This is the lower half of a small control box that hangs in a sign's cord. Datum: centre of the footprint, underside at z = 0.

- **Upper half:** outline 100 x 40 mm with R6 corners, rim at z = 14.8. Inside each long side a recess, 70.4 mm long, runs out to |y| = 19.1 and up to z = 16.3.
- **Circuit board:** 94 x 34 x 1.6 mm, underside at z = 6.4, with 3.5 mm holes at (±40, ±11.5). Bosses of the upper half, with 2.4 mm pilot holes, press on it there. It must be gripped without rattle.
- **Cord grommet:** at x = -50, axis z = 14.5, hexagonal neck 7.5 mm across flats.
- **Plug:** at x = 50, axis z = 14.5, 10 mm grip.
- **Switch tabs:** reach down to z = 3 near (-18, 0) and (-11, 0).

With the box on a hard surface, someone may push the knob at (20, 0) with 100 N. Volume: 5,000 a year.

The board must be gripped, so the two rims must not meet first. This rim stops at z = 14.5, 0.3 mm short of the other, and the screws clamp the board between bosses.

The part is moulded in ABS, with 2 mm walls and 1° of draft. Its rim lies on the axis of both cord openings, so each is an open half shape, a hexagon and an 11.5 mm circle, and needs no side core.

Four 8.6 mm bosses rise to the board. They are hollowed from below to z = 4.4, which leaves a 2 mm seat and sinks a 2.4 mm screw head clear of the underside. A 13 mm screw then reaches 9.4 mm into the upper boss.

A 3 mm post stands under the knob: 100 N on 7.1 mm² is 14 MPa, against a yield of about 40. Tongues 0.9 mm thick and 1.5 mm high enter the upper half's recesses with 0.2 mm of side play. They line up the halves and hide 70 mm of the gap on each long side.

The part in OpenSCAD (millimetres):

```openscad
// Dimmer base.

$fn = 96;

CASE_L = 100;
CASE_W = 40;
CASE_R = 6;
CASE_PLAN = [CASE_L, CASE_W, CASE_R];
SHELL_R = 3;
WALL = 2;
DRAFT = 1;
SPLIT = 14.5;
TONGUE_L = 70;
TONGUE_W = 0.9;
TONGUE_H = 1.5;
BASE_BOSS_D = 8.6;
POST_D = 3;
ROOT_R = 0.5;
SCREWS = [for (x = [-40, 40], y = [-11.5, 11.5]) [x, y]];
CLEAR_D = 3.5;
RECESS_D = 6.2;
PCB_Z = 6.4;
POT_X = 20;
SOCKET_HOLE = 11.5;
NECK_AF = 7.5;

eps = 0.01;

function arc(centre, r, from, to, steps = 24) = [
    for (i = [0:steps])
        let (a = from + (to - from) * i / steps)
            centre + r * [cos(a), sin(a)]
];

// A drafted body from its rim to its closed end; with an inset, the room inside.
// The lip carries it straight up past the rim.
module cup(plan, rim, inset = 0, lip = 0) {
    radius = plan[2];
    rim_r = radius - inset;
    end_r = rim_r - (rim - inset) * tan(DRAFT);
    fillet_r = min(SHELL_R, radius - 0.4) - inset;
    fillet_x = end_r + fillet_r * tan(DRAFT) - fillet_r / cos(DRAFT);

    hull()
        for (x = [-1, 1], y = [-1, 1])
            translate([x * (plan[0] / 2 - radius), y * (plan[1] / 2 - radius), 0])
                rotate_extrude()
                    polygon(concat(
                        [[0, inset]],
                        arc([fillet_x, inset + fillet_r], fillet_r, -90, -DRAFT),
                        [[rim_r, rim], [rim_r, rim + lip], [0, rim + lip]]
                    ));
}

module case_shell(rim) {
    difference() {
        cup(CASE_PLAN, rim);
        cup(CASE_PLAN, rim, WALL, lip = 1);
        // neck
        translate([-CASE_L / 2, 0, SPLIT])
            rotate([90, 0, 90])
                cylinder(d = NECK_AF / cos(30), h = 4 * WALL, center = true, $fn = 6);
        // socket
        translate([CASE_L / 2, 0, SPLIT])
            rotate([90, 0, 90])
                cylinder(d = SOCKET_HOLE, h = 4 * WALL, center = true);
    }
}

module screw_recesses() {
    h = PCB_Z - WALL;
    for (p = SCREWS)
        translate([p[0], p[1], -eps])
            cylinder(
                r1 = RECESS_D / 2 + eps * tan(DRAFT),
                r2 = RECESS_D / 2 - h * tan(DRAFT),
                h = h + eps
            );
}

// A drafted boss on the floor, with a filleted root.
module boss(d) {
    foot_r = d / 2 + (PCB_Z - WALL) * tan(DRAFT);
    root_x = foot_r - ROOT_R * tan(DRAFT) + ROOT_R / cos(DRAFT);

    rotate_extrude()
        polygon(concat(
            [[0, WALL - eps], [root_x, WALL - eps]],
            arc([root_x, WALL + ROOT_R], ROOT_R, 270, 180 + DRAFT),
            [[d / 2, PCB_Z], [0, PCB_Z]]
        ));
}

module bosses() {
    for (p = SCREWS)
        translate(p)
            boss(BASE_BOSS_D);
    translate([POT_X, 0])  // post under the knob
        boss(POST_D);
}

module base() {
    case_shell(SPLIT);
    bosses();
}

module tongues() {
    for (side = [-1, 1])
        translate([
            -TONGUE_L / 2,
            side * (CASE_W - 2 * WALL + TONGUE_W) / 2 - TONGUE_W / 2,
            SPLIT - eps
        ])
            cube([TONGUE_L, TONGUE_W, TONGUE_H + eps]);
}

module clearance() {
    for (p = SCREWS)
        translate(p)
            cylinder(d = CLEAR_D, h = PCB_Z + eps);
}

difference() {
    union() {
        base();
        tongues();
    }
    screw_recesses();
    clearance();
}
```
